This beam carries the left guide rail of a laser cutter's gantry. It lies on a sheet deck with posts beneath at most 460 apart, and its rear end butts against a cross beam 1640 behind the cabinet's front. The rail's seat must be 40 above the deck. With y from the cabinet's front and x from the rail's centreline, the seat takes M4 rail screws every 60 from y 155 to 1235. M6 screws for two belt bearing blocks sit 18 outboard at y 42, 104, 1266 and 1328, and two M3 sensor screws at y 1306, 5.75 and 16.25 inboard. Up to 110 N of gantry rests on it, and the belt pulls the blocks together with up to 320 N. The rail must lie in line with a second one across the cabinet. We build 300 machines a year.

Threads decide the wall here, not bending. A 60 x 40 S235 tube laid flat gives the 40 mm height, and with 6 mm walls it sags about 0.005 mm under 110 N between posts 460 apart. A 3 mm wall would also be stiff enough, but M6 would then hold on three turns. Six millimetres give six turns, and more than eight for M4.

The tube is 60 wide with 9 mm corners, so its top is flat to 21 from the middle. The M6 holes, 18 out, end just on that flat.

It is sawn to 1630, from y 10 to the cross beam. Welding pulls the cabinet slightly, so the holes are drilled and tapped afterwards, in the welded body, in line with those of the opposite rail. The rail is then shimmed level. All holes pass through the top wall only.

The model, in FreeCAD:

```python
"""Left rail beam.

x counts from the rail's centreline toward the cabinet's middle, y from the cabinet's front, and z from half the
tube's height: the deck lies at z -20, the rail's seat at z 20.
"""

import FreeCAD as App
import Part
from FreeCAD import Vector

BEAM, BEAM_CORNER = (60, 40, 6), 9  # the tube's width, height and wall; its outer corner radius
FIELD_Y = (130, 1030)
OVERTRAVEL = 5
RAIL_PITCH = 60
Y_RAIL_X = 775
Y_RAIL_LENGTH = 1120
Y_RAIL_Y = 695
RAIL_BEAM_Y = (10, 1640)
END_PLATE_Y = (-20, 230)
HOUSING_SLOTS = 62
Y_UNIT_X = 793
Y_UNIT_YS = (73, 1297)
SENSOR_HOLES = [(-27, -5.25), (-27, 5.25)]
FLAG_ROOM = 14
Y_SENSOR = (-764, FIELD_Y[1] + OVERTRAVEL + END_PLATE_Y[1] + FLAG_ROOM)
SIDES = (-1, 1)


def rounded_bar(width, height, r, y0, y1):
    """A bar along y, centred in x and z, with its long edges rounded."""
    bar = Part.makeBox(width, y1 - y0, height, Vector(-width / 2, y0, -height / 2))
    return bar.makeFillet(r, [e for e in bar.Edges if e.BoundBox.YLength > (y1 - y0) / 2])


def hollow(width, height, wall, r, y0, y1):
    """A rectangular tube."""
    outer = rounded_bar(width, height, r, y0, y1)
    inner = rounded_bar(width - 2 * wall, height - 2 * wall, r - wall, y0 - 1, y1 + 1)
    return outer.cut(inner)


def drills(z, d, points, reach=8):
    return [Part.makeCylinder(d / 2, 2 * reach, Vector(x, y, z - reach)) for x, y in points]


def rail_holes(length, pitch):
    count = int((length - 20) // pitch) + 1
    return [(k - (count - 1) / 2) * pitch for k in range(count)]


def rail_beam(side):
    """Its rail is shimmed level when it is fitted."""
    top = BEAM[1] / 2
    part = hollow(*BEAM, BEAM_CORNER, *RAIL_BEAM_Y)
    holes = drills(top, 4, [(0, Y_RAIL_Y + v) for v in rail_holes(Y_RAIL_LENGTH, RAIL_PITCH)])
    holes += drills(top, 6, [(side * (Y_UNIT_X - Y_RAIL_X), y + s * HOUSING_SLOTS / 2) for y in Y_UNIT_YS for s in SIDES])
    if side < 0:
        holes += drills(top, 3, [(Y_SENSOR[0] + Y_RAIL_X + v, Y_SENSOR[1] - u) for u, v in SENSOR_HOLES])
    return part.cut(holes)


result = rail_beam(-1)
Part.show(result)
```
